Design the arm that joins a mower's right front caster wheel to its swivel pin. It may pass the wheel on the outer side only, so that grass can't pack between two legs.

The datum is the swivel's axis at ground level. The pin has a 10 mm spigot and an 18 mm collar whose underside sits 102.5 mm up. The wheel is 96 mm across and 52 mm wide, centred sideways on the swivel's axis, and its M8 axle lies 27 mm behind that axis and 48 mm up. A bush on the pin's carrier begins at 105 mm. The caster takes 67 N upward at worst, with 33 N sideways at the ground. It swivels all round, in wet grass. 3,000 right-hand arms a year.

One strip of 3 mm stainless 304, laser cut and bent once, does the whole job and needs no coating. The top plate is 29 mm wide, with a 10.2 mm hole for the pin. Its underside is 99.5 mm up, 3.5 mm over the wheel.

The leg's inner face stands 30 mm out, which leaves 4 mm beside the wheel. It curves back to a round eye of 17 mm radius about the axle, with an 8.5 mm hole. The curve gives the 27 mm of trail without a second bend.

A one-sided arm pays for its open side at the bend, where the radius is 4 mm. There 67 N × 31.5 mm and 33 N × 95.5 mm add up to 5.3 N m on 43.5 mm³, or 121 MPa. That is well under yield for steady running, but a hard sideways knock could still bend the arm.

The model, in OpenSCAD:

```openscad
// Right caster arm.

$fn = 96;

CLEAR_8 = 8.5;
BRACKET_R = 4;
TRAIL = 27;
CASTER_D = 96;
FORK_T = 3;
FORK_W = 29;
FORK_Y = 30;  // FORK_Y, FORK_Z: its inner faces
FORK_Z = 99.5;
FORK_EYE = 17;
STEM_HOLE = 10.2;
LAP = 1;  // the bend's overlap with the plate and the leg
eps = 0.01;

function polar(radius, degrees) = radius * [cos(degrees), sin(degrees)];

function unit(v) = v / norm(v);

// The arc that rounds corner p on the way from a to b.
function fillet(a, p, b, radius, steps = 24) =
    let (
        u = unit(a - p),
        v = unit(b - p),
        half_angle = acos(u * v) / 2,
        centre = p + unit(u + v) * radius / sin(half_angle),
        middle = atan2(-(u + v)[1], -(u + v)[0]),
        turn = -sign(cross(u, v)) * (180 - 2 * half_angle)
    )
    [for (i = [0:steps]) centre + polar(radius, middle + turn * (i / steps - 0.5))];

// The curved leg of a caster arm (x, z), from the end of its bend down to the axle's eye.
module fork_side() {
    half = FORK_W / 2;
    top = FORK_Z - BRACKET_R;
    eye = [TRAIL, CASTER_D / 2];

    difference() {
        polygon(concat(
            [[-half, top]],
            fillet([-half, top], [-half, 74], eye + polar(FORK_EYE, 178), 22),
            [for (a = [178:3:412]) eye + polar(FORK_EYE, a)],
            fillet(eye + polar(FORK_EYE, 52), [half, 80], [half, top], 14),
            [[half, top]]
        ));
        translate(eye) circle(d = CLEAR_8);
    }
}

// The quarter bend (y, z) about its own centre, with a lap at each end.
module bend(r, t) {
    intersection() {
        difference() {
            circle(r + t);
            circle(r);
        }
        square(r + t + eps);
    }
    translate([-LAP, r]) square([LAP, t]);
    translate([r, -LAP]) square([t, LAP]);
}

// Its origin lies on the swivel's axis, level with the lawn.
module right_caster_arm() {
    t = FORK_T;
    r = BRACKET_R;

    translate([0, 0, FORK_Z])
        linear_extrude(t)
            difference() {
                union() {
                    circle(d = FORK_W);
                    translate([-FORK_W / 2, 0]) square([FORK_W, FORK_Y - r]);
                }
                circle(d = STEM_HOLE);
            }

    translate([0, FORK_Y - r, FORK_Z - r])
        rotate([90, 0, 90])
            linear_extrude(FORK_W, center = true)
                bend(r, t);

    translate([0, FORK_Y + t, 0])
        rotate([90, 0, 0])
            linear_extrude(t)
                fork_side();
}

right_caster_arm();
```
